- One of two upright walls that hold the crankshafts of a pallet robot's lift.
- Datum: middle of the foot, seen from outside; x to the right, z up. It stands on a milled steel seat 210 × 30, in a plate that a tool can reach only from below.
- Two shafts at x ±90, z 113. Their bearings, 52 × 23, go in from the inner face, and the shoulders behind them lie 5.2 inside that face. Spacers of 32 diameter pass outwards.
- Load: up to 9 kN down at each shaft.
- Outside: a guide block with four M8 screws at 56 × 32, centred on x 0, z 129.
- Inside: two camera brackets, M5 screws at x ±12, z 130 and 146.
- Two M8 × 1 switches at x 90, z 74 and 152, facing outwards.
- Cable runs pass on both sides, x 100 to 142, up to 27 high.
- The lift's platform comes down to z 189.
- Needed: 400 a year.

Both shafts must stay parallel, so their seats belong in one piece and one set-up. A 20 mm plate of 6061-T6 is laser cut to outline, then faced and tapped at the foot and bored. Each seat is 18 deep, with a 46 hole through the rest. The 2 mm lip stops the bearing's outer ring and lets the spacer pass.

Below each bearing the narrowest column, beside a 110 × 40 window, is about 45 wide: 9000 / (45 × 20) = 10 MPa. The foot is only 200 wide and the wall spreads to 270 above it, which leaves the cables their way on both sides. The top ends at 163, 26 under the lowered platform.

Three M10 threads in the foot take screws from below. Two dowel holes, at −50 and +40, let the wall stand only one way round. Threads for guide block, brackets and switches go right through the plate.

The part in build123d (millimetres):

```python
"""Rear wall."""

import functools
from build123d import *

BASE_Z = 26
BASE_T = 12
BASE_TOP = BASE_Z + BASE_T
SPOT_DEPTH = 1
SPOT_Z = BASE_TOP - SPOT_DEPTH
RIB_X = 153
SHAFT_Z = 150
LIFT_MODULE = 2.5
GEAR_TEETH = 72
PINION_TEETH = 18
SHAFT_X = LIFT_MODULE * GEAR_TEETH / 2
PINION_X = SHAFT_X + LIFT_MODULE * (GEAR_TEETH + PINION_TEETH) / 2
WALL_T = 20
WALL_TOP = 200
WALL_FOOT = 100
WALL_HALF = 135
WALL_NOTCH = 42
WALL_SCREWS, WALL_DOWELS, WALL_WINDOW, WALL_WINDOW_Z = (-80, 0, 80), (-50, 40), (110, 40), 100
LIFT_ARM = 50
BEARING_D = 52
BEARING_SEAT = 18
BLOCK, BLOCK_Z, BLOCK_SCREWS = (80, 46, 60), 136, (56, 32)
SENSOR_R = 39
CAMERA_Z = 150
LOAD_CAMERA_Z = 200
CAMERA_BRACKET_SCREW = (12, 17)
PITCH = {3: 0.5, 4: 0.7, 5: 0.8, 6: 1, 8: 1.25, 10: 1.5}
CORE = {3: 2.5, 4: 3.3, 5: 4.2, 6: 5, 8: 6.8, 10: 8.5}
WALL_THREAD = 23
DOWEL_DEPTH = 13
DOWEL_D = 8
LEAD_IN = 0.5
DOWEL_FREE = {6: 6.1, 8: 8.1}
UP = (0, 0, 1)
DOWN = (0, 0, -1)
FRONT = (0, -1, 0)
UNDER = (Align.CENTER, Align.CENTER, Align.MAX)
CUT = Mode.SUBTRACT
SIDES, QUARTERS = (1, -1), [(1, -1), (-1, -1), (1, 1), (-1, 1)]


def at(origin, z_dir=UP, x_dir=None):
    """A place with its z along z_dir."""
    return Plane(origin=origin, x_dir=x_dir, z_dir=z_dir).location


def corners_of(length, width, x=0, y=0):
    return [(x + i * length / 2, y + j * width / 2) for i, j in QUARTERS]


def raised(points, z):
    return [(x, y, z) for x, y in points]


BLOCK_SCREWS_AT = corners_of(*BLOCK_SCREWS, 0, BLOCK_Z + BLOCK[2] / 2 - SPOT_Z)


def bore(d, depth):
    Cylinder(d / 2, depth, align=UNDER, mode=CUT)


def tapped(d, depth):
    """A blind thread, drilled three pitches deeper."""
    bore(d, depth)
    bore(CORE[d], depth + 3 * PITCH[d])


def sunk(d, mouth):
    """A 90 degree countersink or lead-in from the diameter mouth down to d."""
    Cone(d / 2, mouth / 2, (mouth - d) / 2, align=UNDER, mode=CUT)


def seat(d, depth):
    """A bore that something fits, with its lead-in."""
    bore(d, depth)
    sunk(d, d + 2 * LEAD_IN)


def wall_outline(arm):
    """A bearing wall seen from outside, its foot on y = 0; the arm carries the lift gearbox."""
    top, axis = WALL_TOP - SPOT_Z, SHAFT_Z - SPOT_Z
    left = [(-WALL_HALF, top), (-WALL_HALF, axis - 40), (-WALL_FOOT, WALL_NOTCH)]
    right = [(WALL_FOOT, WALL_NOTCH), (WALL_HALF, axis - 40), (WALL_HALF, top)]
    if arm:
        right = [(WALL_FOOT, WALL_NOTCH), (RIB_X, axis - LIFT_ARM), (PINION_X + LIFT_ARM, axis - LIFT_ARM), (PINION_X + LIFT_ARM, axis + LIFT_ARM)]
    with BuildSketch() as sketch:
        Polygon((-WALL_FOOT, 0), (WALL_FOOT, 0), *right, *left, align=None)
        fillet([v for v in sketch.vertices() if v.Y > 0], 15)
        with Locations((0, WALL_WINDOW_Z - SPOT_Z)):
            RectangleRounded(*WALL_WINDOW, 12, mode=CUT)
    return sketch.sketch


@functools.cache
def bearing_wall(arm):
    """z = 0 is the inner face, from which the bearings go in."""
    shape, axis = wall_outline(arm), SHAFT_Z - SPOT_Z
    with BuildPart() as part:
        extrude(shape, WALL_T)
        with Locations(*[at((s * SHAFT_X, axis, 0), DOWN) for s in SIDES]):
            seat(BEARING_D, BEARING_SEAT)
            bore(BEARING_D - 6, WALL_T)
        with Locations(*raised(BLOCK_SCREWS_AT, WALL_T)):
            bore(8, WALL_T)
        with Locations(*[at((x, 0, WALL_T / 2), FRONT) for x in WALL_SCREWS]):
            tapped(10, WALL_THREAD)
        with Locations(*[at((x, 0, WALL_T / 2), FRONT) for x in WALL_DOWELS]):
            seat(DOWEL_FREE[DOWEL_D], DOWEL_DEPTH)
    return part.part


CAMERA_SCREWS = [(s * CAMERA_BRACKET_SCREW[0], z) for z in (CAMERA_Z + CAMERA_BRACKET_SCREW[1], LOAD_CAMERA_Z - CAMERA_BRACKET_SCREW[1]) for s in SIDES]
LIFT_SENSORS = [(SHAFT_X, SHAFT_Z + k * SENSOR_R) for k in SIDES]

wall = bearing_wall(False)
with BuildPart() as part:
    add(wall)
    with Locations(*[(x, z - SPOT_Z, WALL_T) for x, z in LIFT_SENSORS]):  # M8 x 1 for the two end switches
        bore(8, WALL_T)
    with Locations(*[(x, z - SPOT_Z, WALL_T) for x, z in CAMERA_SCREWS]):
        bore(5, WALL_T)

result = part.part
```
